Under each motor of a spraying drone a thin rod carries the nozzle. I need the piece that fixes the rod to the motor's clamp.

All heights are below the arm's axis, on the rotor's axis. The clamp has a flat pad at 26 mm, 14 mm wide across the arm, with an M8 thread from there up to the arm tube. The tube is 30 mm outside with a 1.5 mm wall, and has a 5.7 mm hole in line with the thread. Your piece should also keep the clamp from turning or sliding on the tube.

The rod is a 12 mm tube; its top end is at 34 mm and the nozzle's tip at 230 mm. Somebody will walk into it: take 50 N sideways at the tip. Liquid runs in a separate hose, but the outside gets crop chemicals and daily washing. That makes 2,000 pieces a year.

One turned piece can do three jobs in line: dog point, thread and socket. It is cut from 6061-T6 bar and anodised.

The 5.5 mm dog enters the tube's 5.7 mm hole, passes the 1.5 mm wall and stands 0.5 mm inside. It locks the clamp's place along and around the tube.

The M8 stud is 10.5 mm long and has a 2 mm undercut at its root, so that the shoulder seats flat on the pad. The body is 17 mm across. A knock gives 50 N x 204 mm = 10.2 N m at the pad. With the screw tight, this tips the piece over the pad's 7 mm half width and adds about 1.5 kN of tension to the stud, or some 50 MPa in the 6.2 mm undercut.

With less than 1.5 kN of preload the knock tips the piece off its seat. That preload takes about 2.4 N m, and fingers don't give that on a smooth round body. So it has two milled spanner flats, 14 mm across, on the solid 8 mm between shoulder and socket. They leave the shoulder as wide as the pad. Tightened there to 5 N m, with threadlocker, the stud holds about 3 kN. That is 100 MPa in the undercut, or 150 MPa with the knock, and 6061-T6 yields at 240 MPa or more. At 3 kN the piece doesn't tip, but one edge of the seat still opens slightly under the full 50 N; keeping it all shut would take about 4 kN.

The socket is 12.2 mm wide and 16 mm deep, with 0.1 mm all round for adhesive. Its wall is 2.4 mm. At its floor, where the flats end, 0.9 mm is left outside the bore. The section there has a modulus of 267 mm3 and takes the knock's 9.8 N m at 37 MPa.

The part in FreeCAD (millimetres):

```python
"""Rod socket."""

import FreeCAD as App
import Part
from FreeCAD import Vector

ROD_PAD_Z = -26
ROD_STUD = 8
ROD_D = 12
ROD_TOP = -34
ROD_SOCKET_D, ROD_SOCKET_END, STUD_L, DOG_D, DOG_L = 17, -50, 10.5, 5.5, 2.5
ROD_FLATS = 14   # across the spanner flats, from the shoulder to the socket's floor


def half_section(points):
    """(radius, z) points, to be revolved about Z."""
    corners = [Vector(r, 0, z) for r, z in points]
    return Part.Face(Part.makePolygon(corners + corners[:1]))


STUD_TOP = ROD_PAD_Z + STUD_L
ROD_SOCKET = [(DOG_D / 2 - 0.4, STUD_TOP + DOG_L), (DOG_D / 2, STUD_TOP + DOG_L - 0.4), (DOG_D / 2, STUD_TOP), (ROD_STUD / 2 - 0.8, STUD_TOP), (ROD_STUD / 2, STUD_TOP - 0.8),
              (ROD_STUD / 2, ROD_PAD_Z + 2), (3.1, ROD_PAD_Z + 2), (3.1, ROD_PAD_Z), (ROD_SOCKET_D / 2 - 0.5, ROD_PAD_Z), (ROD_SOCKET_D / 2, ROD_PAD_Z - 0.5), (ROD_SOCKET_D / 2, ROD_SOCKET_END)]
ROD_BORE = ROD_D + 0.2

part = half_section([(0, ROD_SOCKET[0][1]), *ROD_SOCKET, (ROD_BORE / 2, ROD_SOCKET_END), (ROD_BORE / 2, ROD_TOP), (0, ROD_TOP)]).revolve(Vector(0, 0, 0), Vector(0, 0, 1), 360)
for side in (-1, 1):
    y = side * (ROD_FLATS + ROD_SOCKET_D) / 2
    part = part.cut(Part.makeBox(ROD_SOCKET_D, ROD_SOCKET_D, ROD_PAD_Z - ROD_TOP,
                                 Vector(-ROD_SOCKET_D / 2, y - ROD_SOCKET_D / 2, ROD_TOP)))

result = part
Part.show(result)
```
